The robot's scanner and front camera should drop out through its floor as one unit for service. You are designing the cover that closes that opening and carries them.

Measure back from the front edge of the floor plate, and sideways from the centreline. The opening is 102 wide and runs from the front edge to 110 back. Four M6 threads wait in the plate at 64 to each side, 13 and 62 back. A bracket 100 wide stands on the cover, its feet 23 and 108 back. It holds the scanner, whose axis is 56 back, by four M3 screws on a 36 mm square, driven from below.

On each side a rocking arm moves under the plate from 78 back, its inner face 56 from the centreline; its rubber stop begins at 59. On the centreline the battery tray's front flange, 76 wide, lies against the plate's underside from 120 back. Sensors and bracket weigh under 1 kg. Floor splashes reach this area. 500 a year.

Under 1 kg on four screws is a light load, so a flat 2 mm sheet of S235 is enough. Steel lets the bracket be welded on, and the sensors then come out with the cover in one piece. It is laser-cut, and powder-coated after welding.

The outline follows what it must cover and what it must avoid. At the front it is 146 wide, which takes in the four 6.6 mm screw holes. From 73 back it narrows to 108: that still laps the opening by 3 mm a side, and stays 2 mm inside the arms' faces and 5 mm inside their rubber stops. It ends 116 back, 6 mm past the opening and 4 mm short of the battery tray's flange. The corners are rounded to 3 mm.

Four 8 mm holes under the scanner's screws let a driver through, so the scanner can be changed without cutting the weld.

The model, in CadQuery:

```python
"""Sensor hatch. x = 0 is the centreline; y runs to the rear, and the floor plate's front edge is at y = -270."""

import cadquery as cq

SIDES = (1, -1)  # left, right
CLEAR = {3: 3.4, 4: 4.5, 5: 5.5, 6: 6.6}  # clearance holes, ISO 273
SHEET = 2
PLATE_Y0 = -270
LIDAR_Y = -214
LIDAR_SCREWS = 36
HATCH_W, HATCH_Y1, HATCH_SCREWS = 146, -154, [(64, -257), (64, -208)]
HATCH_TAIL_W, HATCH_TAIL_Y = 108, -197  # it narrows between the arms' noses


def both(points):
    """Each point and its mirror image in x, the left ones first."""
    return [(s * x, *rest) for s in SIDES for x, *rest in points]


def grid(size, at=(0, 0)):
    """The corners of a rectangle."""
    return [(at[0] + s * size[0] / 2, at[1] + t * size[1] / 2) for s in SIDES for t in SIDES]


front = cq.Workplane("XY", origin=(0, PLATE_Y0, 0))
tail = front.box(HATCH_TAIL_W, HATCH_Y1 - PLATE_Y0, SHEET, centered=(True, False, False))
hatch = (
    front.box(HATCH_W, HATCH_TAIL_Y - PLATE_Y0, SHEET, centered=(True, False, False))
    .union(tail)
    .edges("|Z")
    .fillet(3)
)
hatch = (
    hatch.faces(">Z")
    .workplane(origin=(0, 0, SHEET))
    .pushPoints(both(HATCH_SCREWS))
    .hole(CLEAR[6])
    .pushPoints(grid((LIDAR_SCREWS, LIDAR_SCREWS), (0, LIDAR_Y)))
    .hole(8)  # way for the driver
)

result = hatch
```
